Behind the handrails of a toy rover's deck, one row of two studs needs a cover that reads as a radiator, with real gaps seen from above.

The studs are 8.0 mm apart, 4.88 mm across and 1.7 mm high. Rows on both sides are occupied at the same 8.0 mm pitch, and their bodies are 3.2 mm high; please finish level with them, without studs. A child must be able to prise the cover off with a fingernail.

A dish hinged just behind it can swing down and rest on its top. The dish's hinge slips at about 20 N mm and lies 8.3 mm above the cover's top. The dish's rim is 11.9 mm from the hinge, so it lands 8.5 mm in front of it and presses down with 2.35 N; allow 2.5 N anywhere on the top. Make it for 60,000 toys a year, one in each.

The cover is a 1 by 2 tile, 7.8 by 15.8 by 3.2 mm, injection moulded in ABS with an orange pigment.

Three bars of 1.4 mm leave two slots of 1.8 mm. The slots are 1.4 mm deep in a roof of 1.1 mm, so they break through and show as real gaps. The middle bar spans 12.8 mm between the end walls. With 2.5 N at its middle, and its ends taken as free, it sees 8.0 N mm on 0.28 mm³, or 28 MPa, where ABS yields at about 40.

A tile of this size would normally have a post between its studs. At 3.2 mm across, it would stand out into both slots, so I leave it out; three walls grip each stud. A 0.3 mm groove round the foot takes the fingernail.

Two blades in the cavity shut on the core through the slots, so no slide is needed.

The part in build123d (millimetres):

```python
"""Grille tile. A 1 x 2 tile with three bars, and two slots through its roof."""

import math
from build123d import *

PITCH = 8.0
SIDE_PLAY = 0.1
PLATE_H = 3.2
STUD_D = 4.88
STUD_H = 1.7
WALL = 1.48
ROOF = 1.1
GRIP = 0.02  # how far a stud, pin or rod presses into a stiff seat, a side; brick moulds hold these faces to 0.01
SOCKET_D = STUD_D - 2 * GRIP
SOCKET_H = PLATE_H - ROOF
TUBE_D = 6.8
BRICK_TUBE_D = 7.3
TUBE_WAIST = PITCH * math.sqrt(2) - SOCKET_D  # across the shallow flutes in which four studs bear on it
TUBE_FLUTE_R = 4.0
TUBE_BORE_D = 4.85  # grips one stud
POST_D = PITCH - SOCKET_D
POST_BORE_D = 1.3
DRAFT = 0.6
CORE_DRAFT = 1.0
EDGE_R = 0.15
CORNER_R = 0.6  # between the walls of a hollow
ROOF_R = 0.35  # between them and its roof
LEAD_IN = 0.3
TILE_GROOVE = 0.3
GRILLE_BAR = 1.4
GRILLE_DEPTH = 1.4
ON_BASE = (Align.CENTER, Align.CENTER, Align.MIN)
FROM_TOP = (Align.CENTER, Align.CENTER, Align.MAX)


def span(studs):
    return studs * PITCH - 2 * SIDE_PLAY


def lean(height, draft=DRAFT):
    return height * math.tan(math.radians(draft))


def stud():
    with BuildPart() as knob:
        Cylinder(STUD_D / 2, STUD_H, align=ON_BASE)
        fillet(knob.edges().sort_by(Axis.Z)[-1], LEAD_IN)
    return knob.part


def block(along, across, height=PLATE_H, studs=True, groove=False):
    """The outside of a plate, brick or tile. The groove lets a fingernail under a tile."""
    foot = TILE_GROOVE if groove else 0
    with BuildPart() as body:
        with BuildSketch(Plane.XY.offset(foot)):
            Rectangle(span(along), span(across))
        extrude(amount=height - foot, taper=DRAFT)
        fillet(body.edges() - body.edges().group_by(Axis.Z)[0], EDGE_R)
        if groove:
            Box(span(along) - 2 * foot, span(across) - 2 * foot, foot, align=ON_BASE)
        if studs:
            with Locations((0, 0, height)), GridLocations(PITCH, PITCH, along, across):
                add(stud())
    return body.part


def stud_room(along, across, height=PLATE_H, post=True):
    """The hollow under a piece. Its walls, tubes and posts grip without draft as high as a stud reaches"""
    rise = height - PLATE_H
    tube_r = (BRICK_TUBE_D if rise else TUBE_D) / 2
    with BuildSketch() as plan:
        RectangleRounded(span(along) - 2 * WALL, span(across) - 2 * WALL, CORNER_R)
    with BuildSketch() as tube:
        Circle(tube_r)
        with PolarLocations(TUBE_WAIST / 2 + TUBE_FLUTE_R, 4, 45):
            Circle(TUBE_FLUTE_R, mode=Mode.SUBTRACT)
        fillet(tube.vertices().filter_by(lambda corner: abs(corner.Y) > GRIP), CORNER_R)
        Circle(TUBE_BORE_D / 2, mode=Mode.SUBTRACT)
    with BuildPart() as room:
        extrude(plan.sketch, amount=SOCKET_H)
        if rise:
            extrude(Plane.XY.offset(SOCKET_H) * plan.sketch, amount=rise, taper=CORE_DRAFT)
        if min(along, across) > 1:
            with BuildSketch(), GridLocations(PITCH, PITCH, along - 1, across - 1):
                add(tube.sketch)
            extrude(amount=SOCKET_H, mode=Mode.SUBTRACT)
            if rise:
                with Locations((0, 0, SOCKET_H)), GridLocations(PITCH, PITCH, along - 1, across - 1):
                    Cone(tube_r, tube_r + lean(rise), rise, align=ON_BASE, mode=Mode.SUBTRACT)
                    Cone(TUBE_BORE_D / 2, TUBE_BORE_D / 2 - lean(rise), rise, align=ON_BASE)
        elif max(along, across) > 1 and post:
            Cylinder(POST_D / 2, SOCKET_H, align=ON_BASE, mode=Mode.SUBTRACT)
            Cylinder(POST_BORE_D / 2, SOCKET_H, align=ON_BASE)
        fillet(room.faces().filter_by(Plane.XY).group_by(Axis.Z)[-1].edges(), ROOF_R)
    return room.part


slot = (span(1) - 3 * GRILLE_BAR) / 2
with BuildPart() as tile:
    add(block(1, 2, studs=False, groove=True))
    add(stud_room(1, 2, post=False), mode=Mode.SUBTRACT)
    with Locations((0, 0, PLATE_H)), GridLocations(slot + GRILLE_BAR, 0, 2, 1):
        Box(slot, 2 * PITCH, GRILLE_DEPTH, align=FROM_TOP, mode=Mode.SUBTRACT)

result = tile.part
```
